- Part of a drone's cargo rack: it holds up a plate with four forks, in which canisters lie.
- Datum: middle of a 30 mm wide rail's top face. The beam stands on this rail, which is supported at x ±565 and has M5 holes on its centreline at x ±129 and ±387.
- The fork plate bolts against the beam's rear face, 25 mm behind the centreline. M5 holes: 28 mm to each side of x ±129 and ±387, at 10 and 50 mm height.
- Corner plates lie against the front face, 15 mm before the centreline. M5 holes: x ±540, heights 30 and 64 mm.
- Room: 1,160 mm long; canister trunnions pass at 184 mm height.
- Load: 1.23 kN down on each fork in a hard landing.
- Outdoors; 60 a year.

The front and rear faces are given, so the beam is 40 mm deep from front to back; its height is mine to choose. Four forks at 1.23 kN over a 1,130 mm span bend it with about 750 N m in the middle. A box of 40 by 100 mm with 2 mm walls has a section modulus of 13,600 mm³, which makes 55 MPa, and about 60 MPa where screw holes weaken it. 6063-T6 stands that easily, even if the rail below gives no help.

Box section is sold by the length, so the beam is sawn to 1,130 mm and drilled in a jig. Nobody can hold a nut inside it, and a 2 mm wall is too thin for a good M5 thread. All 24 fixing points therefore get countersunk rivet nuts, which sit flush and let the plates and the rail lie flat against the walls.

CAD program (CadQuery, mm):

```python
"""Front beam. It stands on z = 0, the rail's top face, and +Y points to the rear; y = 0 is the beam's own middle, 5 behind the rail's centreline."""

import cadquery as cq

PROFILE = 30
RACK_Z = 36
RACK_TOP = RACK_Z + PROFILE / 2
FRONT_BEAM = (40, 100, 2)
BEAM_L = 1130
CORNER_SCREWS = (540, (RACK_TOP + 30, RACK_TOP + 64))
RIVET_NUT, RIVET_HEAD = (7, 11.5), 8  # M5 rivet nuts
COMB_SCREWS = (28, (10, 50))
FORKS = 4
FORK_PITCH = 258
FORKS_X = [(k - (FORKS - 1) / 2) * FORK_PITCH for k in range(FORKS)]
SIDES = (1, -1)


def rivet_seats(body, plane, origin, places, wall):
    return (
        body.copyWorkplane(cq.Workplane(plane, origin=origin))
        .pushPoints(places)
        .cskHole(RIVET_NUT[0], RIVET_HEAD, 90, depth=wall + 1)
    )


COMB_HOLES = [(x + s * COMB_SCREWS[0], z) for x in FORKS_X for s in SIDES for z in COMB_SCREWS[1]]
CORNER_NUTS = [(s * CORNER_SCREWS[0], z - RACK_TOP) for s in SIDES for z in CORNER_SCREWS[1]]

w, h, wall = FRONT_BEAM
tube = (
    cq.Workplane("YZ")
    .center(0, h / 2)
    .rect(w, h)
    .rect(w - 2 * wall, h - 2 * wall)
    .extrude(BEAM_L / 2, both=True)
)
tube = rivet_seats(tube, "XZ", (0, -w / 2, 0), CORNER_NUTS, wall)
tube = rivet_seats(tube, "ZX", (0, w / 2, 0), [(z, x) for x, z in COMB_HOLES], wall)
tube = rivet_seats(tube, "YX", (0, 0, 0), [((PROFILE - w) / 2, x) for x in FORKS_X], wall)

result = tube
```
